The base of a burn-in socket stands on the circuit board and guides a sprung cover. Datum: centre of board face, x lengthwise, z up, mm.

- Board: locating holes Ø1.6 at (7,8.1), (-7,-8.1); rinsing gap.
- Holder, fixed underneath: cross of 21.7×11.8 bars, top z2, holes Ø1.3 at (±5.15,±5.15) counterbored Ø2 below z1.1, end notches 9.5×1.9; combs 16.2×4 rise through.
- Contact tabs, top z2.5, 8.2–8.9 out: trap them.
- Nest 9 square; rails 1.5 wide at y±4.5.
- Shafts Ø1, knurl Ø1.12, at x±10.5, z6.5.
- Latches 4 wide; heels reach x±15.2.
- Cover lands at z7.5. Guide faces: 23.6 to 23.5 apart in x, z3.8–13.8; 17.0 in y, above z11.6. Skirts 23.6 apart; end skirts 12.6 wide, down to z1.7; toes 3.1×1.1 at (±13.35,±6.85), to z0.5.
- Springs Ø2.8 at (±14.1,±10.6), seats z2.4.
- Hand load 100 N; -55 to 150 °C; 20,000 a year.

Unfilled PEI bears 150 °C and is tough enough to be staked and to take a knurl, so the base is injection-moulded in it.

- **Holder:** four 1.2 mm pegs pass through it and are heat-staked to 1.7 mm heads, which stay inside the counterbores. The deck above then traps the contact tabs with 0.025 mm to spare.
- **Shafts:** cross walls 2.4 mm thick carry them right beside each latch, in a gap of 4.3 mm, so the shafts bend little. Bores of 1.04 mm let the plain shaft slip through and only the knurl bite.
- **Cover:** four towers rise to z 13.8 and guide it over 10 mm of height, with about 0.1 mm of play a side. It lands on corner pillars with about 14 mm² of contact each, so 100 N means about 2 MPa.
- **Board:** feet 0.5 mm high leave the rinsing gap, and two 1.5 mm posts locate the socket.

Most walls have 0.5° of draft. Side cores form the shaft bores.

CAD program (build123d, mm):

```python
"""Base."""

from build123d import *

LENGTH = 33
WIDTH = 26
DRAFT = 0.5
PLAY = 0.1  # a side, between mouldings
SEAM = 0.05  # a side, between pieces that locate each other
BASE_H = 7.5
FOOT, FOOT_H, FOOT_HOLE = 4, 0.5, 1.5
FOOT_X, FOOT_Y = (LENGTH - FOOT) / 2, (WIDTH - FOOT) / 2
BODY_W, RIB_X, RIB_L = 22.8, 4.6, 5.2
ROOT_R = 0.5  # keeps a wall between pillar corner and spring pocket
OVER_RIBS = 23.4
RECESS_W, RECESS_Z = 12.6, 1.6
STEP_W, STEP_H = 16, 0.4
WINDOWS = [(13.45, 6.85, 3.4, 1.3), (8.85, 6.65, 2.1, 1.5)]
VENT_X, VENT_Y, VENT_L, VENT_W = 10, 9.2, 1.6, 1.4
RELIEF_L, RELIEF_W = 15.6, 12.4
POST_X, POST_Y, POST_D, POST_L, POST_END_R = 7, 8.1, 1.5, 4.2, 0.45
PEG_XY, PEG_D, STAKE_Z = 5.15, 1.2, 1.1
HEAD_D, HEAD_H, HEAD_R = 1.7, 0.5, 0.35
FOOT_HOLE_L = 1.6  # blind, under the floor of the spring pocket
DECK_Z, WELL_W, HATCH = 3.2, 20.2, 8.4
BAY_L, BAY_W = 30.5, 15  # room for the heels of the latches
BEARER_T, BEARER_Z = 2.5, 8.1  # cross walls that carry the shafts
TOWER_Y, TOWER_L, TOWER_W, TOWER_Z = 7, 3.6, 3, 13.8  # guide the cover over a height of 10
PIN_BORE = 1.04
SHAFT_Z = 6.5
SHAFT_X = 10.5
TOWER_X = SHAFT_X + (BEARER_T - TOWER_L) / 2
SPRING_INSET = 2.4
SPRING_X, SPRING_Y = LENGTH / 2 - SPRING_INSET, WIDTH / 2 - SPRING_INSET
SPRING_Z = 2.4
SPRING_BORE = 3
HOLDER_L, HOLDER_W, HOLDER_Z = 21.7, 11.8, 2
TONGUE_L, TONGUE_W, TONGUE_Z = 1.9, 9.3, 0.65  # a sunken tongue of the base enters the end of each arm
COMB_L = 16.2
COMB_W = 4
CHANNEL_W = 1.9
NEST = 9
RAIL_GAP = 2
TAB_H = 0.5
LATCH_W = 4


def corners(x, y):
    return GridLocations(2 * x, 2 * y, 2, 2)


def pair(x):
    return GridLocations(2 * x, 0, 2, 1)


def level(z):
    return Plane.XY.offset(z)


def cross(length, width):
    with BuildSketch() as sketch:
        Rectangle(length, width)
        Rectangle(width, length)
    return sketch.sketch


def walls(builder):
    """The faces that stand along the pull of the mould."""
    return builder.faces().filter_by(lambda face: abs(face.normal_at().Z) < 1e-6)


def base_openings():
    """The room that the holder, the windows and the holes in the feet take in the board face."""
    with BuildPart() as room:
        with BuildSketch():
            add(cross(HOLDER_L + 2 * PLAY, HOLDER_W + 2 * PLAY))
            add(cross(RELIEF_L, RELIEF_W))
            for x, y, length, width in WINDOWS:
                with corners(x, y):
                    Rectangle(length, width)
        extrude(amount=HOLDER_Z)
        with BuildSketch(level(TONGUE_Z)), PolarLocations((HOLDER_L - TONGUE_L) / 2 + PLAY, 4):
            Rectangle(TONGUE_L, TONGUE_W)
        extrude(amount=HOLDER_Z, mode=Mode.SUBTRACT)
        with BuildSketch(), corners(FOOT_X, FOOT_Y):
            Circle(FOOT_HOLE / 2)
        extrude(amount=FOOT_HOLE_L)
        # Rebates over the tabs of the contacts
        with BuildSketch(level(HOLDER_Z)):
            add(cross(HOLDER_L - 2 * TONGUE_L + 2 * PLAY, CHANNEL_W))
        extrude(amount=TAB_H + SEAM / 2)
    return room.part


def pin_holes(x, z):
    """Two pin bores, seen from the side."""
    with BuildSketch() as sketch, Locations((-x, z), (x, z)):
        Circle(PIN_BORE / 2)
    return sketch.sketch


with BuildPart() as base:
    # Body with guide ribs and corner pillars
    with BuildSketch(level(FOOT_H)) as plan:
        Rectangle(LENGTH, BODY_W)
        with corners(FOOT_X, FOOT_Y):
            Rectangle(FOOT, FOOT)
        fillet(plan.vertices().sort_by_distance((0, 0, 0))[:4], ROOT_R)
        with pair(RIB_X):
            Rectangle(RIB_L, OVER_RIBS)
    extrude(amount=BASE_H - FOOT_H)
    with BuildSketch(level(BASE_H)):
        Rectangle(LENGTH, STEP_W)
    extrude(amount=-STEP_H, mode=Mode.SUBTRACT)
    # Bearers for the shafts
    with BuildSketch(level(DECK_Z)), pair(SHAFT_X):
        Rectangle(BEARER_T, BODY_W)
    extrude(amount=BEARER_Z - DECK_Z)
    # Well for the nest, and gaps for its rails and the latches
    with BuildSketch(level(DECK_Z)):
        Rectangle(2 * SHAFT_X - BEARER_T, WELL_W)
        Rectangle(LENGTH, LATCH_W + 2 * PLAY)
        with GridLocations(0, NEST, 1, 2):
            Rectangle(LENGTH, RAIL_GAP)
    extrude(amount=BASE_H, mode=Mode.SUBTRACT)
    # Bays for the heels, and recesses for the end skirts
    with BuildSketch(level(RECESS_Z)):
        Rectangle(BAY_L, BAY_W)
        Rectangle(LENGTH, RECESS_W)
        Rectangle(2 * SHAFT_X + BEARER_T, WIDTH, mode=Mode.SUBTRACT)
    extrude(amount=BASE_H, mode=Mode.SUBTRACT)
    # Guide towers
    with BuildSketch(level(DECK_Z)), corners(TOWER_X, TOWER_Y):
        Rectangle(TOWER_L, TOWER_W)
    extrude(amount=TOWER_Z - DECK_Z)
    # Rectangular vents, which core out the ends of the bearers
    with BuildSketch(), corners(VENT_X, VENT_Y):
        Rectangle(VENT_L, VENT_W)
    extrude(amount=BEARER_Z, mode=Mode.SUBTRACT)
    # Spring pockets
    with BuildSketch(level(SPRING_Z)), corners(SPRING_X, SPRING_Y):
        Circle(SPRING_BORE / 2)
    extrude(amount=BASE_H, mode=Mode.SUBTRACT)
    draft(walls(base), level(FOOT_H), DRAFT)
    # Feet
    with BuildSketch(), corners(FOOT_X, FOOT_Y):
        Rectangle(FOOT, FOOT)
    extrude(amount=FOOT_H)
    # Openings in the board face, the deck and the feet
    add(base_openings(), mode=Mode.SUBTRACT)
    with BuildSketch():
        add(cross(COMB_L + 2 * PLAY, COMB_W + 2 * PLAY))
        Rectangle(HATCH, HATCH)
    extrude(amount=DECK_Z, mode=Mode.SUBTRACT)
    # Pegs for the holder, with their heads as staked
    with BuildSketch(level(STAKE_Z)), corners(PEG_XY, PEG_XY):
        Circle(PEG_D / 2)
    extrude(amount=HOLDER_Z - STAKE_Z)
    with BuildSketch(level(STAKE_Z)), corners(PEG_XY, PEG_XY):
        Circle(HEAD_D / 2)
    extrude(amount=-HEAD_H)
    fillet(base.edges(Select.LAST).group_by(Axis.Z)[0], HEAD_R)
    # Shaft bores
    with BuildSketch(Plane.XZ):
        add(pin_holes(SHAFT_X, SHAFT_Z))
    extrude(amount=WIDTH / 2, both=True, mode=Mode.SUBTRACT)
    # Locating posts
    with BuildSketch(level(FOOT_H)), Locations((POST_X, POST_Y), (-POST_X, -POST_Y)):
        Circle(POST_D / 2)
    extrude(amount=-FOOT_H - POST_L, taper=DRAFT)
    fillet(base.edges().group_by(Axis.Z)[0], POST_END_R)

result = base.part
```
